Background: a robot's base has a box for its cable connector and its backup cells. This part closes the box. Positions are x, y in mm from its centre.

- Box rim: 137 by 260 outside, with six M5 threads at x = ±61, y = 0 and ±122, and a flat gasket. The box is aluminium and holds the earth stud.
- Connector housing: flange 44 by 140, centred at (-27, 50). The body behind it is 34 by 110. It has four M4 screws, 32 by 130 apart, and carries 400 V.
- Two AA cells lie behind at y = -105 and -87. They must be changeable by hand without uncovering the connector's wiring. A partition stands in the box at y = -51.
- The cells' cover is 110 by 70, centred at (0, -92), with four M4 screws 96 by 44 apart.
- Connector and cover are fitted from outside, when nobody can reach behind.
- Coolant mist; 400 a year.

Everything on this cover is fastened from the front, so it has to carry threads itself. That settles the thickness: 4 mm of S235 gives an M4 screw nearly six pitches, without welded nuts. The blank is laser cut, tapped, tumbled to take off the edges and powder coated, with plugs in the eight M4 threads, which the powder would clog.

The connector's opening is 36 by 112 mm, 1 mm clear of the body all round, and its flange covers the edge by at least 4 mm. The cells get an opening of their own, 80 by 52, large enough for fingers. It leaves 15 and 9 mm under the cover for a gasket.

Between the two openings stays a strip of 60 mm. It lies over the partition, so a hand in the cells' bay does not meet the connector. Six 5.5 mm holes take the M5 screws, and the outline is flush with the box.

Gasket and coating part the plate from the box, so with all six screws on powder nothing would surely earth it, and a loose 400 V lead could make it live. A ring of 12 mm round the hole at (61, 0) is therefore masked on the front and stays bare. The screw there gets a serrated washer, 10 mm wide, under its head. It goes in without threadlocker, since its thread leads the current on into the box. The path from one of the plate's M4 threads to the earth stud is measured on every box, and may have 0.1 ohm at most. Then the screw's head and the ring are painted over, or the coolant mist would rust the bare steel and spoil the contact.

CAD program (CadQuery, mm):

```python
"""Connector plate."""

import cadquery as cq

CLEAR = {3: 3.4, 4: 4.5, 5: 5.5, 6: 6.6, 8: 9, 10: 11}


def corners(a, b):
    return [(a, b), (-a, b), (-a, -b), (a, -b)]


NECK_Z = (8, 145)
BOX_HALF = 130
BOX_HIGH = (NECK_Z[1] - NECK_Z[0]) / 2
PLATE_T = 4
BOX_SCREWS = [(z, y) for z in (-61, 61) for y in (-122, 0, 122)]  # the one at (61, 0) earths the plate: its seat is masked 12 wide on the front
SOCKET_AT, SOCKET_CUT, SOCKET_SCREWS = (-27, 50), (36, 112), corners(16, 65)  # on the plate; size 24 B


def oblong(a, b, r, at=(0, 0)):
    """A block as thick as the plate, with rounded corners."""
    return (
        cq.Workplane("XY", origin=(*at, 0))
        .rect(a, b)
        .extrude(PLATE_T)
        .edges("|Z")
        .fillet(r)
    )


HATCH_AT = (0, -92)
HATCH_CUT = (80, 52)
HATCH_SCREWS = corners(48, 22)


def plate_blank():
    return (
        oblong(2 * BOX_HIGH, 2 * BOX_HALF, 4)
        .cut(oblong(*SOCKET_CUT, 3, SOCKET_AT))
        .cut(oblong(*HATCH_CUT, 5, HATCH_AT))
        .faces(">Z")
        .workplane(origin=(0, 0, PLATE_T))
        .pushPoints(BOX_SCREWS)
        .hole(CLEAR[5])
    )


result = (
    plate_blank()
    .faces(">Z")
    .workplane(origin=(*SOCKET_AT, PLATE_T))
    .pushPoints(SOCKET_SCREWS)
    .hole(4)
    .faces(">Z")
    .workplane(origin=(*HATCH_AT, PLATE_T))
    .pushPoints(HATCH_SCREWS)
    .hole(4)
)
```
